A round opening, 100 mm wide, in the side of a robot's forearm has to be closed by a cover that also brings in two cable sockets M20 × 1.5, 31 mm across the corners, and an air fitting M16 × 1.5. The boss round the opening is 140 mm across, with four M6 on 122 mm, at 45 degrees to the arm's length, and an O-ring groove 110 mm in outer diameter. Inside, a 28 mm shaft runs along the arm, 32 mm above the opening's centre and 54 mm behind the boss's face, and the leads must pass below it. Air at 0.3 bar keeps grinding dust out. 300 yearly.

The pressure is slight: 0.03 MPa over 110 mm pushes with 285 N, shared by four screws. The threads decide the thickness. An 8 mm plate gives the M20 and M16 fittings five turns each, so no nuts are needed inside, and it stays flat on the O-ring.

The disc is 140 mm across like the boss, laser cut from S235, drilled and tapped in a jig and powder coated with its three threads plugged, as the powder would clog them. Its inner face stays plain, because the groove is in the arm.

Both sockets sit 22 and 28 mm below the centre, so their leads run under the shaft. They are 38 mm apart, which leaves room for a spanner on one at a time. The air fitting has no lead to route, so it goes above the centre.

The model, in FreeCAD:

```python
"""Arm hatch. The origin is the centre of its inner face; x points along the arm to the wrist, y down and z outward."""

import math
import FreeCAD as App
import Part
from FreeCAD import Vector


def spread(count, start=0):
    return tuple(start + k * 360 / count for k in range(count))


def polar(radius, angle):
    return radius * math.cos(math.radians(angle)), radius * math.sin(math.radians(angle))


def ring(circle, angles):
    return [Vector(*polar(circle / 2, angle), 0) for angle in angles]


def drilled(places, d, depth):
    """Through holes in a wall of that depth."""
    return [Part.makeCylinder(d / 2, depth, place) for place in places]


HATCH_D = 140
HATCH_THICKNESS = 8
HATCH_BOLTS = ring(122, spread(4, 45))
HATCH_SOCKETS, HATCH_INLET = [Vector(-24, 22, 0), Vector(14, 28, 0)], Vector(-10, -22, 0)  # y is down, so both leads pass under the shaft

HATCH_CUTS = (
    drilled(HATCH_BOLTS, 7, HATCH_THICKNESS)
    + drilled(HATCH_SOCKETS, 20, HATCH_THICKNESS)
    + drilled([HATCH_INLET], 16, HATCH_THICKNESS)
)

outline = Part.makeCylinder(HATCH_D / 2, HATCH_THICKNESS)

result = outline.cut(HATCH_CUTS)
Part.show(result)
```
